On a belt grinder the tension wheel's arm can swivel a few degrees, so that an operator can centre the running belt. Two M6 thumb screws set the angle by pushing on the edge of the cylinder's yoke. This part holds them on the arm.

Distances run backward from the wheel's axis, and to each side of the arm's middle:

- Arm: a flat face 70 mm wide, ending 142 mm back. Two M6 threads, 116 back and 22 to each side.
- Yoke: 12 mm thick, from 142 to 154 back, 116 wide. Its edge lies 18 mm beyond the arm's flat face.
- The thumb screws stand 48 to each side, over the middle of the yoke's edge.
- One turn should tilt the wheel by little more than 1°.
- Screws are turned by hand beside the belt, in grinding dust.
- 400 needed each year.

With the screws 48 mm from the swivel, one turn of M6 (1 mm) tilts the wheel by 1.2°. An operator can centre a belt with that without overshooting.

The bar is a flat T. Its stem is 64 mm wide and lies on the arm, held by two screws. Its head is 114 mm wide and reaches past the arm on both sides, so that each thumb screw passes the arm and meets the yoke's edge squarely. The head ends 158 mm back, 10 mm behind the screws' centres.

The thumb screws run in threads in the bar itself. Steel suits that better than aluminium, since these threads are turned often and collect grit. At 6 mm thick, S235 gives them six turns.

The laser cuts the outline, two holes are tapped, and tumbling rounds the edges where fingers reach. Zinc plating protects the threads, which paint would clog.

CAD program (build123d, mm):

```python
"""Tracking bar. The wheel's axis is the z axis, and backward is -x. The arm's flat face is at z = -15, and the bar lies on it toward -z; the yoke is toward +z."""

import math
from typing import NamedTuple
from build123d import *

X, Y, Z = Vector(1, 0, 0), Vector(0, 1, 0), Vector(0, 0, 1)
PITCH = {3: 0.5, 4: 0.7, 5: 0.8, 6: 1, 8: 1.25, 10: 1.5, 12: 1.75, 16: 2, 20: 2.5, 24: 3}
CLEARANCE = {3: 3.4, 4: 4.5, 5: 5.5, 6: 6.6, 8: 9, 10: 11, 12: 13.5, 16: 17.5, 20: 22, 24: 25}
TAP_DRILL = {3: 2.5, 4: 3.3, 5: 4.2, 6: 5, 8: 6.8, 10: 8.5, 12: 10.2, 16: 14, 20: 17.5, 24: 21}
SPOT = {4: 8, 5: 10, 6: 11, 8: 15, 10: 18, 12: 20, 16: 26, 24: 48}


def facing(origin, out):
    """The plane through origin that looks along out; its x is the part's x, or y if it looks along x."""
    across = Y if abs(out.X) > 0.99 else X
    return Plane(origin, x_dir=across - out * across.dot(out), z_dir=out)


def spots(plane, points):
    return [plane.from_local_coords(tuple(p)) for p in points]


def grid(plane, xs, ys):
    return spots(plane, [(x, y) for x in xs for y in ys])


def point(place, *at):
    return (place * Pos(*at)).position


def way(place, *along):
    return point(place, *along) - place.position


def both_sides(half):
    """Corners on the -y side, followed by their mirror images."""
    return [*half, *[(x, -y, *r) for x, y, *r in reversed(half) if y]]


def outline(corners):
    """A sketch through corners (x, y) or (x, y, radius); a negative radius is a chamfer."""
    if sum(a[0] * b[1] - a[1] * b[0] for a, b in zip(corners, [*corners[1:], corners[0]])) < 0:
        corners = corners[::-1]
    points, bends, edges = [Vector(*c[:2]) for c in corners], [], []
    for k, at in enumerate(points):
        size = corners[k][2] if len(corners[k]) > 2 else 0
        back, on = (points[k - 1] - at).normalized(), (points[(k + 1) % len(points)] - at).normalized()
        half = math.radians(back.get_angle(on)) / 2
        reach = size / math.tan(half) if size > 0 else -size
        crown = [at + (back + on).normalized() * (size / math.sin(half) - size)] if size > 0 else []
        bends.append([at + back * reach, *crown, at + on * reach])
    for before, bend in zip([bends[-1], *bends], bends):
        for run in ([before[-1], bend[0]], bend):
            if (run[-1] - run[0]).length > 1e-6:
                edges.append(Edge.make_three_point_arc(*run) if len(run) == 3 else Edge.make_line(*run))
    with BuildSketch() as sketch:
        make_face(edges)
    return sketch.sketch


def rod(d, z0, z1, plane=Plane.XY):
    return Solid.make_cylinder(d / 2, z1 - z0, plane.offset(z0))


class Bolts(NamedTuple):
    """A bolted joint: points on the joint face, the side of the heads, thread, screw length, and the thickness under the heads."""
    name: str
    at: list
    out: Vector
    m: int
    length: int
    grip: float

    def placed(self, place):
        return self._replace(at=[point(place, p) for p in self.at], out=way(place, self.out))

    def seen_from(self, place):
        return self.placed(place.inverse())

    def heads(self, link):
        return [link * facing(p + self.out * self.grip, self.out).location for p in self.at]


class Holes(NamedTuple):
    """Holes that reach depth below their points and pass what lies above them. kind: drill, flat (a flat bottom), ream or tap."""
    name: str
    at: list
    out: Vector
    d: float
    depth: float
    above: float = 0
    kind: str = "drill"
    pitch: float = 0

    def cutters(self):
        return [rod(self.d, -self.depth, self.above + 0.5, facing(p, self.out)) for p in self.at]


def threaded(name, at, out, m, depth, above=0, fine=0, drilled=0):
    pitch = fine or PITCH[m]
    return [Holes(name, at, out, m - fine if fine else TAP_DRILL[m], drilled or depth + 3 * pitch, above), Holes(name, at, out, m, depth, above, "tap", pitch)]


def cleared(bolts, sunk=0, spot=0):
    """Clearance holes, with counterbores or spot faces that are sunk so deep."""
    seats = [Holes(bolts.name, bolts.at, bolts.out, spot or SPOT[bolts.m], -bolts.grip, bolts.grip + sunk, "flat")] if sunk else []
    return [*seats, Holes(bolts.name, bolts.at, bolts.out, CLEARANCE[bolts.m], 0.5, bolts.grip)]


def machine(builder, *features):
    """Cuts the features from the part that is being built. The piece keeps their list for the shop."""
    add([cutter for feature in features for cutter in feature.cutters()], mode=Mode.SUBTRACT)
    builder.part.features = features


HEAD_PLATE_T = 15
YOKE_X = -142
YOKE_T = 12
TRACKING_BAR_T, TRACKING_BAR_PLAN = 6, [(-158, -57, 6), (-138, -57, 6), (-126, -32, 8), (-107, -32, 6)]
TRACKING_BAR_Z, THUMB_SCREW = -HEAD_PLATE_T - TRACKING_BAR_T, (6, 30)  # DIN 464
TRACKING_BAR_BOLTS = Bolts("tracking bar screws", grid(Plane.XY.offset(-HEAD_PLATE_T), [-116], (-22, 22)), -Z, 6, 16, TRACKING_BAR_T)
THUMB_SCREWS_AT = grid(Plane.XY.offset(TRACKING_BAR_Z), [YOKE_X - YOKE_T / 2], (-48, 48))

with BuildPart() as bar:
    extrude(Plane.XY.offset(TRACKING_BAR_Z) * outline(both_sides(TRACKING_BAR_PLAN)), amount=TRACKING_BAR_T)
    machine(bar, *cleared(TRACKING_BAR_BOLTS), *threaded("thumb screws", THUMB_SCREWS_AT, -Z, THUMB_SCREW[0], TRACKING_BAR_T + 2))

result = bar.part
```
